A kettle's handle needs a pivot at each end, 2,000 a year in all, that lets it swing but keeps enough drag to hold it up. From the lug's inner face as datum: the lug is 3 mm thick with a 5.1 mm hole, countersunk on its outer face to 7.5 mm at 90°. On the inner side lie the handle's strap, 3 mm thick with an 8.3 mm eye, and then a wave washer, 8.2 mm bore and 14 mm outside. The washer gives its 25 N only when held at 0.6 mm high. The part goes in from the inner side and is closed by hammer from outside; the pull is 60 N across it, 1.5 mm from the lug. It gets hot and steamy.

The hammer must not decide the drag, so the rivet has a shoulder. Its 8 mm journal is 3.6 mm long: 3 mm for the strap and 0.6 mm for the washer. It seats on the lug, and however hard the tail is struck, the washer keeps its height.

Stainless steel 304 stands the steam and is ductile enough to peen. The rivet is turned from bar in one piece. The 5 mm tail fills out into the countersink and ends in a low dome 1 mm proud, which locks it in the lug. The 60 N pull at 1.5 mm gives 90 N·mm on 12.3 mm³ at the tail's root, only 7 MPa.

The head is 12 mm across, well over the strap's eye and wide enough to load the washer. It is a shallow dome 2.5 mm high with a 0.5 mm rim.

The model, in FreeCAD:

```python
"""Pivot rivet. z = 0 is the shoulder; the head lies toward +z."""

import math

import FreeCAD as App
import Part
from FreeCAD import Vector

STRAP = 3  # handle and lugs: hard-rolled copper, Cu-DHP R290 (yields at 250 MPa), never annealed
PIVOT_D = 5
PIVOT_SINK = 7.5
JOURNAL_D = 8
WAVE_H = 0.6
JOURNAL_L = STRAP + WAVE_H
PIVOT_HEAD_D, PIVOT_HEAD_H, PIVOT_RIM = 12, 2.5, 0.5
PIVOT_PEEN_D, PIVOT_PEEN_H = 6.5, 1


def dome(radius, base, height):
    """Outline of a round head, from its rim to the axis: start, middle and end of the arc."""
    ball = (radius**2 + height**2) / (2 * height)
    half = math.atan(height / radius)
    middle = Vector(ball * math.sin(half), 0, base + height - ball * (1 - math.cos(half)))
    return Vector(radius, 0, base), middle, Vector(0, 0, base + height)


flare = STRAP - (PIVOT_SINK - PIVOT_PEEN_D) / 2
head = dome(PIVOT_HEAD_D / 2, JOURNAL_L + PIVOT_RIM, PIVOT_HEAD_H - PIVOT_RIM)
peen = dome(PIVOT_PEEN_D / 2, -flare, flare - STRAP - PIVOT_PEEN_H)

side = Part.makePolygon([
    head[0],
    Vector(PIVOT_HEAD_D / 2, 0, JOURNAL_L),
    Vector(JOURNAL_D / 2, 0, JOURNAL_L),
    Vector(JOURNAL_D / 2, 0, 0),
    Vector(PIVOT_D / 2, 0, 0),
    Vector(PIVOT_D / 2, 0, (PIVOT_PEEN_D - PIVOT_D) / 2 - flare),
    peen[0],
])
outline = Part.Wire([
    Part.Arc(head[2], head[1], head[0]).toShape(),
    *side.Edges,
    Part.Arc(peen[0], peen[1], peen[2]).toShape(),
    Part.LineSegment(peen[2], head[2]).toShape(),
])
pivot = Part.Face(outline).revolve(Vector(0, 0, 0), Vector(0, 0, 1), 360)

result = pivot
Part.show(result)
```
